We need a small part that ties the skirt of a drone's plastic canopy to the frame's lower plate. Six per machine, 3,000 a year.

Take the plate's top face and the axis of its 3.4 mm hole as datum. The plate is 2.28 mm thick. The skirt is 2 mm sheet. Its inner face stands 14.8 mm outboard of the hole at 5 mm height and leans inward by 3 degrees as it rises. It has a 3.4 mm hole at that height, square to the sheet. A rubber washer, 1.3 mm thick when squeezed, lies between the part and the skirt.

A careless pull on the canopy can put 50 N on one of them. The canopy comes off for service, so the joint is used repeatedly. Expect pesticide mist and rinsing water.

The block has to turn a vertical fixing into a nearly horizontal one. I take 10 mm square 6061-T6 bar, sawn 18 mm long. A bent tab would need a nut or insert for each screw, whereas solid bar holds both threads itself.

The outer end is sawn at 3 degrees, so the washer is squeezed evenly against the leaning skirt. An M3 hole is tapped 7 mm deep, square to that end and at mid-height, which puts it 5 mm above the plate, in line with the skirt's hole.

The second M3 thread runs vertically right through, 13.5 mm back from the middle of the slanted end. With the 1.3 mm washer this lines up with the plate's hole. The drill point of the first hole stops about 3 mm short of the second, so the two screws can't meet. A 50 N pull is little for an M3 thread in this alloy. Anodising deals with the spray.

The part in CadQuery (millimetres):

```python
"""Canopy block. Origin in the middle of the slanted end that the skirt is screwed to."""

import math
import cadquery as cq

PITCH = {3: 0.5, 4: 0.7, 5: 0.8, 8: 1.25}  # ISO coarse threads
CORE = {3: 2.5, 4: 3.3, 5: 4.2}
DRILL_POINT = 140
BLOCK_S, BLOCK_L, BLOCK_SCREW_X, BLOCK_TAP = 10, 18, 13.5, 7
CANOPY_DRAFT = 3


def tan(angle):
    return math.tan(math.radians(angle))


def drill_depth(thread, depth):
    return depth + 3 * PITCH[thread]


def tapped(thread, depth):
    """A blind tapped hole, from z = 0 downward, with its core hole and the drill's point."""
    core, end = CORE[thread] / 2, drill_depth(thread, depth)
    return (
        cq.Workplane("XZ")
        .polyline([(0, 0), (thread / 2, 0), (thread / 2, -depth), (core, -depth), (core, -end), (0, -end - core / tan(DRILL_POINT / 2))])
        .close()
        .revolve(360, (0, 0, 0), (0, 1, 0))
    )


lean = BLOCK_S / 2 * tan(CANOPY_DRAFT)
block = (
    cq.Workplane("XZ")
    .polyline([(-BLOCK_L, -BLOCK_S / 2), (lean, -BLOCK_S / 2), (-lean, BLOCK_S / 2), (-BLOCK_L, BLOCK_S / 2)])
    .close()
    .extrude(BLOCK_S / 2, both=True)
    .faces(">Z")
    .workplane(origin=(-BLOCK_SCREW_X, 0, 0))
    .hole(3)
    .cut(tapped(3, BLOCK_TAP).rotate((0, 0, 0), (0, 1, 0), 90 - CANOPY_DRAFT))
)

result = block
```
